Guides the cables up through the turning joint of a robot's column and keeps the gear oil away from them. Heights are from the floor.

- Hangs from the turning frame: bore 110 H7 from 390 to 432 mm, flat face at 432, four M6 threads on a 136 mm circle. This joint must hold oil.
- Passes through gear parts with a 116 mm bore.
- Below, a shaft seal 110 × 130 × 12 sits in the part that stands still, from 157 to 169 mm. Its lip runs on the sleeve.
- Free room below the seal down to 130 mm.
- Carries two cables of 16 mm and one of 9 mm, which twist by ±180°.
- Turns at up to 85°/s.
- 300 a year.

The sleeve hardly carries load, but it is long and needs a hard running surface. I turn it from 6061-T6 tube, whose own 96 mm bore stays as it is, and hard anodise it for the seal's lip. At 85°/s the lip slides at only 0.08 m/s.

The outside is 109.8 mm, which enters the 110 bore and leaves 3.1 mm a side to the gear parts. It ends at 150 mm, 7 mm below the seal.

The sleeve goes in from above, against the seal's lip. A 1 mm chamfer at 45° would narrow its lower end only to 107.8 mm, where a seal of this size wants about 104.5 mm; the edge could fold or cut the lip, and oil would then run down to the cables. So the end has a smooth taper at 30° to the axis, from 109.8 mm across at height 155 to 104 mm at height 150. It stops 2 mm below the seal and leaves 2 mm of wall beside the inner bevel.

A flange 152 mm across and 8 mm thick rests on the frame and takes the four M6 screws. About 19 mm below it, a groove with a 106 mm floor holds a 2.5 mm O-ring. The bore leaves 2.0 mm for it, a squeeze of 20%.

Both mouths are bevelled, the upper one out to 106 mm, so that the twisting cables meet no sharp edge.

The model, in build123d:

```python
"""Cable sleeve."""

import math
from collections import namedtuple
from build123d import *

LEAD_IN = 1  # chamfer on shaft ends and bores
CLEARANCE = {3: 3.4, 4: 4.5, 5: 5.5, 6: 6.6, 8: 9, 10: 11, 12: 13.5, 16: 17.5, 20: 22}
SUNK_HEAD = 2.24  # ISO 10642 head, in diameters
DRILL_POINT = 0.3  # height of a 118 degree point, in diameters
Y = Vector(0, 1, 0)
Z = Vector(0, 0, 1)
Drilled = namedtuple("Drilled", "at along d depth tap thread pitch sunk reamed", defaults=(0, 0, 0, 0, False))
Seat = namedtuple("Seat", "at along d depth cored fit", defaults=(0, False))
Pad = namedtuple("Pad", "at along d bore", defaults=(0,))
Pocket = namedtuple("Pocket", "corners along top floor rim", defaults=(0,))


def clear(at, along, size, depth, sunk=False):
    return Drilled(Vector(at), along, CLEARANCE[size], depth, sunk=sunk and round(SUNK_HEAD * size, 2))


def spot(u, v, level, axis):
    """The point with the coordinates u, v across an axis (x, y, z in turn) at a level along it."""
    return Vector(level, u, v) if axis.X else Vector(u, level, v) if axis.Y else Vector(u, v, level)


def polar(radius, angle, centre=(0, 0)):
    return centre[0] + radius * math.cos(math.radians(angle)), centre[1] + radius * math.sin(math.radians(angle))


def ring(radius, count, start=0, centre=(0, 0)):
    return [polar(radius, start + 360 * k / count, centre) for k in range(count)]


def bends(corners, inset=0):
    """Start, middle and end of the arc at each corner (u, v, radius) of an outline, drawn in by inset."""
    points = [Vector(u, v) for u, v, _ in corners]
    hand = math.copysign(1, sum(a.cross(b).Z for a, b in zip(points, points[1:] + points[:1])))
    arcs = []
    for k, (point, (*_, radius)) in enumerate(zip(points, corners)):
        come, go = (point - points[k - 1]).normalized(), (points[(k + 1) % len(points)] - point).normalized()
        turn = math.atan2(come.cross(go).Z, come.dot(go))
        point += Z.cross(come + go) * (hand * inset / (1 + come.dot(go)))
        radius = radius and max(radius - inset * hand * math.copysign(1, turn), 0.5)
        reach, bulge = radius * math.tan(abs(turn) / 2), radius * (1 / math.cos(turn / 2) - 1)
        arcs.append((point - come * reach, point + (go - come).normalized() * bulge, point + go * reach))
    return arcs


def outline(corners, level=0, axis=Z, inset=0):
    arcs = [[spot(p.X, p.Y, level, axis) for p in arc] for arc in bends(corners, inset)]
    edges = []
    for arc, following in zip(arcs, arcs[1:] + arcs[:1]):
        if arc[0] != arc[2]:
            edges.append(Edge.make_three_point_arc(*arc))
        edges.append(Edge.make_line(arc[2], following[0]))
    return Wire(edges)


def prism(corners, axis, start, end):
    return Solid.extrude(Face(outline(corners, start, axis)), spot(0, 0, end - start, axis))


def spun(corners, at=(0, 0, 0), along=Z):
    """The solid of revolution of an outline (radius, height, corner radius)."""
    face = Face(outline([(*c, 0)[:3] for c in corners], 0, Y))
    return Solid.revolve(face, 360, Axis.Z).transform_shape(Plane(Vector(at), z_dir=along).reverse_transform)


def cutter(feature):
    """The room that a machined feature takes."""
    if isinstance(feature, Pocket):
        return prism(feature.corners, feature.along, feature.top, feature.floor)
    r = feature.d / 2
    if isinstance(feature, Seat):
        mouth = [(r, LEAD_IN), (r + LEAD_IN, 0)] if feature.fit else [(r, 0)]
        return spun([(0, 0), (0, feature.depth), (r, feature.depth), *mouth], feature.at, feature.along)
    mouth = [(r, 0)]
    if feature.tap:
        mouth = [(feature.tap / 2, feature.thread), (feature.tap / 2, 0)]
    elif feature.sunk:
        mouth = [(r, feature.sunk / 2 - r), (feature.sunk / 2, 0)]
    return spun([(0, 0), (0, feature.depth + DRILL_POINT * feature.d), (r, feature.depth), *mouth], feature.at, feature.along)


def cut(*solids):
    add(list(solids), mode=Mode.SUBTRACT)


def machine(*groups):
    """Cuts holes, seats and pockets into the part that is being built."""
    for group in groups:
        cut(*(cutter(f) for f in group if not isinstance(f, Pad)))


def steps(*lands, ends=LEAD_IN):
    """The outline (radius, height) of lands (diameter, from, to) on a shaft, each outer corner chamfered."""
    points = []
    for k, (d, start, end) in enumerate(lands):
        before, after = (lands[i][0] if 0 <= i < len(lands) else 0 for i in (k - 1, k + 1))
        points += [(d / 2 - ends, start), (d / 2, start + ends)] if d - before > 2.5 * ends else [(d / 2, start)]
        points += [(d / 2, end - ends), (d / 2 - ends, end)] if d - after > 2.5 * ends else [(d / 2, end)]
    return points


def ring_groove(d, floor, start, end):
    """The corners (radius, height) of an O-ring's groove in a round of diameter d."""
    return [(d / 2, start), (floor / 2, start), (floor / 2, end), (d / 2, end)]


Turned = namedtuple("Turned", "outside inside holes", defaults=((), ()))
SLEEVE_D = 110
FLOOR_Z = 428
SLEEVE_SCREWS = ring(68, 4, 45)
SLEEVE_TOP, SLEEVE_FLANGE, SLEEVE_GROOVE = FLOOR_Z + 4, 8, (410, 413.4)
SLEEVE_TAPER = [(52, 150), ((SLEEVE_D - 0.2) / 2, 155)]  # radius and height; it opens the seal's lip as the sleeve goes in
SLEEVE_OUTSIDE = SLEEVE_TAPER + steps((SLEEVE_D - 0.2, 150, SLEEVE_TOP), (152, SLEEVE_TOP, SLEEVE_TOP + SLEEVE_FLANGE))[2:]  # the taper replaces the lower chamfer
CABLE_SLEEVE = Turned([*SLEEVE_OUTSIDE[:2], *ring_groove(SLEEVE_D - 0.2, SLEEVE_D - 4, *SLEEVE_GROOVE), *SLEEVE_OUTSIDE[2:]], [(50, 150), (48, 152), (48, SLEEVE_TOP + 3), (53, SLEEVE_TOP + SLEEVE_FLANGE)],
                      [clear((x, y, SLEEVE_TOP + SLEEVE_FLANGE), -Z, 6, SLEEVE_FLANGE + 2) for x, y in SLEEVE_SCREWS])
shape = CABLE_SLEEVE

inside = shape.inside or [(0, shape.outside[0][1]), (0, shape.outside[-1][1])]
with BuildPart() as part:
    with BuildSketch(Plane.XZ):
        Polygon(*shape.outside, *inside[::-1], align=None)
    revolve(axis=Axis.Z)
    if shape.holes:
        machine(shape.holes)

result = part.part
```
